An operator slides a 200 mm wafer cassette, 212 mm wide and 3 kg full, into a tilted cradle by hand. Two side guides catch and centre it; this is the right one. Places are (X, Y): X from the middle, Y from the tilt axis toward the end where the cassette enters.

It stands on a flat tray that reaches X 135.5 and Y 271.5. Two M3 screws reach 3.5 mm above the tray at (117, 160) and (120, 240).

Its rear end also anchors a post. The post's tab and body lie 8.5 above the tray from Y 37 to 131.5, with M4 screws at (111, 57.5) and (111, 75) that end 1.7 above it. There the guide has only the gap between the post at X 106 and a bracket at X 115.5, which ends at Y 122. All four screws are stainless without plating, and drilled through to vent their holes.

Allow for a 75 N hand, 200,000 cassettes and vacuum without grease. 150 a year.

The rail guides the cassette and also serves as the nut for the post's tab. It is milled from Nitronic 60 (UNS S21800) plate: bare stainless has no plating for the cassettes to wear through.

The guiding face stands at X 106.3, which leaves a 212 mm cassette 0.3 at this side. Over the last 37 mm it flares outward by 14.7, about 22°, to catch a cassette that arrives off centre. The upper edges are chamfered 0.8.

From Y 37 to 143 the rail is a tail 8.9 wide, with 0.3 to the post and 0.3 to the bracket. Beyond the bracket it widens to 22.2, which gives room for the flare and the M3 screws.

It is 8.5 high, so the tab lies flat on the tail. The two M4 threads go right through and engage over 6.8 mm. The M3 threads, from below, are 4.5 deep for screws that reach 3.5, and stay closed at the top; the screws' own bores vent them.

The screws decide the steel: unplated stainless, driven without grease into 304 threads, is prone to gall and seize. Handbooks let 304 gall on 304 from about 14 MPa, but on Nitronic 60 only above 340 MPa. Nitronic 60 costs more than 304 and is slower to mill and tap, but all four screws can stay unplated and dry.

The model, in build123d:

```python
"""Right rail. Side guide with a flared mouth; its tail runs under the post's tab. z = 0 on the tray."""

from build123d import *

JACK_D = 6.35
CLAMP_D = 9.525
PITCH = {3: 0.5, 4: 0.7, 5: 0.8, 6: 1.0, JACK_D: 0.907, CLAMP_D: 1.588}
CORNER_R = {6: 3.5, 8: 4.5, 12: 6.5, 16: 8.5, 20: 10.5}  # inside corners, by the diameter of their cutter
RAIL_X, RAIL_Y, RAIL_H = (106.3, 128.5), (143, 269), 8.5  # 200 mm cassette, 212 wide
RAIL_MOUTH_X, RAIL_LEAD_Y, RAIL_R, RAIL_PLAY, GUIDE_CHAMFER = 121, 232, 1.5, 0.3, 0.8
RAIL_SCREWS = [(117, 160), (120, 240)]
POST_REAR = 37
TAB_SCREWS = [(111, y) for y in (57.5, 75)]
BRACKET_X = (115.5, 121.5)
BELOW = (Align.CENTER, Align.CENTER, Align.MAX)
X, Y, Z = Vector(1, 0, 0), Vector(0, 1, 0), Vector(0, 0, 1)


def facing(way, *at):
    """A place whose z axis points that way."""
    return Plane(origin=Vector(*at), x_dir=Y if abs(way.X) > 0.99 else Z.cross(way) if abs(way.Z) < 0.99 else X, z_dir=way).location


def outline(*corners):
    """A closed outline; a third number rounds its corner."""
    points = [c[:2] for c in corners]
    clockwise = sum(a[0] * b[1] - a[1] * b[0] for a, b in zip(points, points[1:] + points[:1])) < 0
    with BuildSketch() as sketch:
        Polygon(*(points[::-1] if clockwise else points), align=None)
        for u, v, radius in (c for c in corners if len(c) == 3):
            fillet(sketch.vertices().sort_by_distance((u, v, 0))[0], radius)
    return sketch.sketch


def bore(d, depth):
    Cylinder(d / 2, depth, align=BELOW, mode=Mode.SUBTRACT)


def tap_blind(size, depth):
    bore(size, depth)
    bore(size - PITCH[size], depth + 3 * PITCH[size])


with BuildPart() as rail:
    extrude(outline(
        (RAIL_X[0], POST_REAR), (BRACKET_X[0] - RAIL_PLAY, POST_REAR), (BRACKET_X[0] - RAIL_PLAY, RAIL_Y[0], CORNER_R[6]), (RAIL_X[1], RAIL_Y[0], RAIL_R),
        (RAIL_X[1], RAIL_Y[1], RAIL_R), (RAIL_MOUTH_X, RAIL_Y[1], RAIL_R), (RAIL_X[0], RAIL_LEAD_Y)), RAIL_H)
    chamfer(rail.edges().group_by(Axis.Z)[-1], GUIDE_CHAMFER)
    # threads in Nitronic 60: in 304, dry unplated screws would gall
    with Locations(*TAB_SCREWS):
        Hole(4 / 2)
    with Locations(*[facing(-Z, x, y, 0) for x, y in RAIL_SCREWS]):
        tap_blind(3, 4.5)

result = rail.part
```
